Cables lie in an open duct along the side of a moving robot arm. This part keeps them in.

Requirements:
- The duct is 23 mm high and 7 mm deep. The thickest cable in it is 8 mm.
- M3 threads, 5.8 mm deep, lie 30 mm apart, one above and one below the duct, centred on it.
- Cables must be held in but not pinched or chafed as the arm starts and stops.
- It must come off with a hand key, so that a cable can be changed.
- Indoors, 5 to 40 °C. There is no money for a mould.
- 1,600 a year.

An 8 mm cable in a 7 mm duct stands out by 1 mm, so a flat strap would pinch it. The clip is therefore a bridge: its middle is relieved by 1.2 mm, which gives 8.2 mm of depth, and two feet rest on the profile beside the duct.

It is 12 mm wide and 38 mm long. The feet are 3.5 mm thick and the bridge 2.3 mm. The bridge's inner edges are rounded to 1.5 mm, so a cable that shifts does not rub on a corner. Each foot has a 3.4 mm hole for an M3 screw; an 8 mm screw enters the thread by 4.5 mm.

With no mould to be had, the clips are printed in PA12 powder, many in one build. PA12 is tough and smooth enough against cable sheaths. The outer face is flat and lies downward in the build.

The part in OpenSCAD (millimetres):

```openscad
// Duct clip. A rounded bridge on two feet: it keeps the cables in the duct and does not pinch them.

$fn = 96;

CLEARANCE_3 = 3.4;
DUCT_H = 23;
CLIP_PITCH = 30;
CLIP_T = 3.5;
CLIP_W = 12;
CLIP_RELIEF = 1.2;
BRIDGE_R = 1.5;
FOOT_R = 2;
eps = 0.01;

// Only the lower corners are round; the top is cut flat at CLIP_T.
module bridge_profile() {
    intersection() {
        translate([-CLIP_W / 2, 0])
            square([CLIP_W, CLIP_T]);
        hull()
            for (x = [-1, 1], z = [CLIP_RELIEF + BRIDGE_R, CLIP_T + BRIDGE_R])
                translate([x * (CLIP_W / 2 - BRIDGE_R), z])
                    circle(r = BRIDGE_R);
    }
}

// The ends of the bridge run into the feet by eps.
module bridge() {
    rotate([90, 0, 0])
        linear_extrude(height = DUCT_H + 2 * eps, center = true)
            bridge_profile();
}

module feet() {
    linear_extrude(height = CLIP_T)
        difference() {
            offset(r = FOOT_R)
                square([CLIP_W - 2 * FOOT_R, CLIP_PITCH + 8 - 2 * FOOT_R], center = true);
            square([CLIP_W + 2 * eps, DUCT_H], center = true);
            for (y = [-1, 1])
                translate([0, y * CLIP_PITCH / 2])
                    circle(d = CLEARANCE_3);
        }
}

union() {
    bridge();
    feet();
}
```
